To fix the height of a milling slide, the user swings this lever by one finger so that it jams against the slide's nut on their shared feed screw, a left-hand 3/8-20 thread. Taking the screw's axis as datum, the lever turns in a round channel of 8 mm radius, open at the back of a bed that ends 3 mm behind the axis; open, it points 45° between right and back, 0.11 mm above the nut's flat top, where a sprung 3 mm ball in the nut, 7.15 mm from the axis at that same angle, must hold it against the turning screw. It should lock in less than a quarter turn, and at the top of travel it stops against a fixed ring with a 13.2 mm hole. The yearly number is 1,000.

This is a thin jam nut with a handle, milled from brass flat 4.76 mm thick. That gives 3.7 turns of thread. The hub has a radius of 7.6 mm: it clears the channel by 0.4 mm and overlaps the fixed ring by 1 mm all round.

The arm is only 6 mm wide, so that it can swing far in the channel's mouth, and ends in a round finger pad of 5.5 mm radius, 23 mm from the axis. A finger's 20 N there gives 460 Nmm and jams the thread with roughly 240 N.

With a pitch of 1.27 mm, the 0.11 mm gap closes in 31°. That only holds if the thread starts at the right angle to the lower face, so it is tapped in time with the nut. An error of 0.01 mm moves contact by 2.8°.

Under the arm's root a conical dimple, 2 mm across, catches the ball in the open position.

CAD program (CadQuery, mm):

```python
"""Locking lever."""

import cadquery as cq

INCH = 25.4
LEAD_D = INCH * 3 / 8
INSIDE_R = 3.5
LEVER_T, LEVER_L, LEVER_W, LEVER_HUB_R, LEVER_END_R = 4.76, 23, 6, 7.6, 5.5  # a thin jam nut
DETENT_R = 7.15
DIMPLE_D = 2
DIMPLE_AT = (DETENT_R, 0, 0)

hub = cq.Workplane("XY").circle(LEVER_HUB_R).extrude(LEVER_T)
arm = cq.Workplane("XY").box(LEVER_L, LEVER_W, LEVER_T, centered=(False, True, False))
end = cq.Workplane("XY").center(LEVER_L, 0).circle(LEVER_END_R).extrude(LEVER_T)

dimple = (
    cq.Workplane("XZ", origin=DIMPLE_AT)
    .polyline([(0, 0), (DIMPLE_D / 2, 0), (0, DIMPLE_D / 2)])
    .close()
    .revolve(360, (0, 0), (0, 1))
)

lever = (
    hub.union(arm)
    .union(end)
    .edges("|Z")
    .edges(cq.selectors.BoxSelector((0, -LEVER_W, 0), (LEVER_L, LEVER_W, LEVER_T)))
    .fillet(INSIDE_R)
    .cut(cq.Workplane("XY").circle(LEAD_D / 2).extrude(LEVER_T))
    .cut(dimple)
)

result = lever
```
